A finger servo in our robot hand pushes its crank through this piece. The servo's 5 mm rod has an M3 thread, 3 mm deep, in its end face. The crank's dowel, 2.02 mm thick, must lie 15.2 mm from that face. It is fixed in a fork with 6.4 mm between the cheeks, and the piece swings on it as the finger bends.

A return spring also hooks over the dowel, exactly in the middle of the fork, with 0.5 mm wire. The hook is 3.9 mm wide outside, and must be free to swing from in line with the rod, finger open, to square across it in a fist. The finger's cover leaves a round space of 5.2 mm about the dowel.

The rod pushes with 150 N at stall. A knock on an open fingertip pulls with 190 N. Indoors, greased; 2,000 a year.

Most of this piece is round about the rod's axis: stud, neck and head. So I turn it from 303 stainless bar and mill only the eye. A ball of 4.8 mm as the head fits the cover's 5.2 mm space however the piece swings.

Two flats bring the eye to 3.8 mm wide, and the hole is 2.05 mm to run on the dowel. The spring's hook needs the middle of that dowel, so a slit 1 mm wide splits the eye into two ears of 1.4 mm. It goes 2.3 mm below the dowel's centre, which leaves 0.8 mm under the wire with the finger open. In a fist the hook's side faces the slit's floor and reaches 1.95 mm down, half its width, so only 0.35 mm is left: the slit can't be shallower.

The M3 stud stands 0.3 mm out of the rod before its relief begins, so the whole depth of thread bears. The relief, 2.3 mm across, is the weakest place: 190 N on 4.15 mm² is 46 MPa.

The eye is the same from both sides, so the stud can be set by half turns and locked.

CAD program (FreeCAD, mm):

```python
"""Long rod end."""

import math
import FreeCAD as App
import Part
from FreeCAD import Vector


DOWEL_RUN = 2.05
LEAD_IN = 0.3
LONG_ROD_END = 15.2
ROD_NECK = 3.4
BALL_D = 4.8
ROD_EYE_W = 3.8
STUD_L, RELIEF_D, RELIEF_W, HOOK_SLOT, HOOK_ROOM = 3, 2.3, 1, 1, 2.3
SPARE_THREAD = 0.3  # stands out of the rod, so that the whole depth of its thread bears


def peg(at, way, diameter, length, draft=0):
    """A round boss or hole that starts at a point, and with draft widens on its way."""
    wider = length * math.tan(math.radians(draft))
    if draft:
        return Part.makeCone(diameter / 2, diameter / 2 + wider, length, at, way)
    return Part.makeCylinder(diameter / 2, length, at, way)


def box(width, depth, height, centre):
    """A box about its centre."""
    return Part.makeBox(width, depth, height, centre - Vector(width / 2, depth / 2, height / 2))


Y = Vector(0, 1, 0)


def ring_section(*points):
    """A turned profile of points (diameter, z), revolved about z."""
    corners = [Vector(d / 2, 0, z) for d, z in points]
    face = Part.Face(Part.makePolygon(corners + corners[:1]))
    return face.revolve(Vector(0, 0, 0), Vector(0, 0, 1), 360)


def pin_holes(link, width, *holes):
    """Holes (centre, diameter) right through a link, with a lead-in on both faces."""
    for centre, diameter in holes:
        link = link.cut(peg(centre - Y * width, Y, diameter, 2 * width))
        for side in (1, -1):
            link = link.cut(peg(centre + Y * (side * (width / 2 - LEAD_IN)), Y * side, diameter, 1, 45))
    return link


def rod_end_blank(length):
    """The ball is the origin. The M3 stud is set in a servo's rod by half turns, and held there by thread lock."""
    tip, relief = -length - STUD_L, SPARE_THREAD - length
    neck = relief + RELIEF_W
    stud = [(0, tip), (2.4, tip), (3, tip + 0.3), (3, relief), (RELIEF_D, relief), (RELIEF_D, neck)]
    blank = ring_section(*stud, (ROD_NECK, neck), (ROD_NECK, 0), (0, 0))
    return blank.fuse(Part.makeSphere(BALL_D / 2)).removeSplitter()


def rod_end(length):
    end = rod_end_blank(length)
    for y in (BALL_D / 2, -BALL_D / 2):  # two flats
        end = end.cut(box(BALL_D, BALL_D - ROD_EYE_W, BALL_D, Vector(0, y, 0)))
    return pin_holes(end, ROD_EYE_W, (Vector(0, 0, 0), DOWEL_RUN))


plain = rod_end(LONG_ROD_END)
# a finger's spring hooks on the pin in this slit
slit = box(2 * BALL_D, HOOK_SLOT, 2 * BALL_D, Vector(0, 0, BALL_D - HOOK_ROOM))

result = plain.cut(slit).removeSplitter()
Part.show(result)
```
